Each LED in our lamp has a clear lens that works by reflection inside its flank. Please design the holder that centres it over the LED and carries it. Zero is on the LED's axis, 9.5 mm above the board's face.

The lens has a flange 18.6 mm across whose underside must sit 6.8 mm above the board. Below that, the flank narrows from 16 mm to 7 mm across, ending 0.3 mm above the board, in an outward curve of 30 mm radius. Nothing may press on the flank. A cover plate clamps lens and holder down.

The board is 1.6 mm thick and lies on metal. It has two 1.5 mm holes for locating the holder, 2.5 mm to one side of the LED and 3.5 mm either way from the centreline. Keep a 7 mm circle free for the LED. The neighbouring holder is 20.8 mm away, centre to centre. On the side of the two holes, the lamp's metal wall passes 9.6 mm from the LED's centre at the height of the flange's underside. The holder gets to about 65 °C. Three per lamp makes 150,000 a year.

The lens reflects only where air touches its flank. The holder therefore follows the same 30 mm curve but stands 0.1 mm clear at the top, and carries the lens by its flange alone.

It is a funnel, 6.8 mm high, so its top edge sets the lens's height. Measured level, the wall is 1.2 mm at the top and 1.6 mm at the foot; square to its slope, that is 1.1 mm and 1.2 mm. The outside matches the flange at 18.6 mm, which leaves 2.2 mm to the next holder and 0.3 mm to the lamp's metal wall. The foot is open to 7 mm for the LED.

Two pegs, 1.2 mm thick, drop into the board's holes with 0.15 mm of play a side. They fit within the foot's wall, and at 1.3 mm long they stop short of the metal under the board, so the holder sits flat on its foot.

White polycarbonate stands the heat, and its colour sends stray light back toward the lens. The funnel opens one way, so a simple two-part mould makes it.

CAD program (CadQuery, mm):

```python
"""Lens holder. The origin is on the LED's axis, 9.5 mm above the board's face, which lies at z = LED_Z; z points away from the board."""

import cadquery as cq

PLAY = 0.2
LENS_CONE = 16
LENS_FOOT = 7
LENS_CURVE = 30
LENS_SEAT = -2.7
HOLDER_LIP = 1.2
HOLDER_FOOT = 1.6
PEG_D = 1.2
PEG_L = 1.3
PEG_AT = (2.5, 3.5)
LED_Z = -9.5


def pegs():
    return [(PEG_AT[0], side * PEG_AT[1]) for side in (1, -1)]


top, foot = (LENS_CONE + PLAY) / 2, LENS_FOOT / 2
holder = (
    cq.Workplane("XZ")
    .moveTo(top, LENS_SEAT)
    .radiusArc((foot, LED_Z), LENS_CURVE)
    .lineTo(foot + HOLDER_FOOT, LED_Z)
    .radiusArc((top + HOLDER_LIP, LENS_SEAT), -LENS_CURVE)
    .close()
    .revolve(360, (0, 0, 0), (0, 1, 0))
)
holder = holder.union(
    cq.Workplane("XY", origin=(0, 0, LED_Z))
    .pushPoints(pegs())
    .circle(PEG_D / 2)
    .extrude(-PEG_L)
)

result = holder
```
